A fog chamber hangs 5 mm above a plastic drip tray. The chamber's drain passes down through a 30 mm hole in that tray, and whatever lies in the tray must not run out through the hole. We need a seal there, 300 a year.

All sizes are from the drain's axis. The drain has a flange 34 mm across and 3 mm high under the chamber. The chamber's underside is flat, but toward the back it starts to round upward 21 mm from the axis, with an 8 mm radius. The tray is 2 mm PP, flat here, and lies on a metal plate. The 5 mm gap varies, since both parts are moulded or formed. At most a few millimetres of dilute peroxide or hypochlorous acid stand against the seal. It is fitted once, by laying it in place before the chamber comes down.

With only a few millimetres of liquid to hold back, softness matters more than pressure: the seal has to follow a gap that varies. I use EPDM sponge, which stands the disinfectants, and cut it on a steel-rule die.

The ring is 7 mm thick and is squeezed to 5, so it still touches both faces if the gap opens by a millimetre. Its bore is 34 mm, so the drain's flange centres it, and it lies 2 mm outside the edge of the tray's 30 mm hole all round.

Outside it measures 54 mm, a 10 mm wide band. At the back the chamber's rounded edge takes the full squeeze off all but the inner 4 mm. From there contact lightens outward and ends just inside the rim, which is why I don't make the band narrower.

CAD program (build123d, mm):

```python
"""Drain gasket. Squeezed between tray and chamber, round the drain's boss: it shuts the drain's way through the tray."""

from build123d import *

DRAIN_FOAM_T = 7
BOSS_FLANGE_D = 34


def section(*points, plane=Plane.XZ):
    """A section through these corners; a third number chamfers a corner, or rounds it if it is negative."""
    with BuildSketch(plane) as shape:
        Polygon(*[p[:2] for p in points], align=None)
        for x, y, size in (p for p in points if len(p) == 3):
            corner = shape.vertices().sort_by_distance((x, y, 0))[0]
            chamfer(corner, size) if size > 0 else fillet(corner, -size)
    return shape.sketch


def ring(bore, outside, z0, z1):
    """The half section of a plain ring."""
    return section((bore / 2, z0), (outside / 2, z0), (outside / 2, z1), (bore / 2, z1))


outside = BOSS_FLANGE_D + 20
wall = 10
length = DRAIN_FOAM_T

with BuildPart() as tube:
    revolve(ring(outside - 2 * wall, outside, 0, length), Axis.Z)

result = tube.part
```
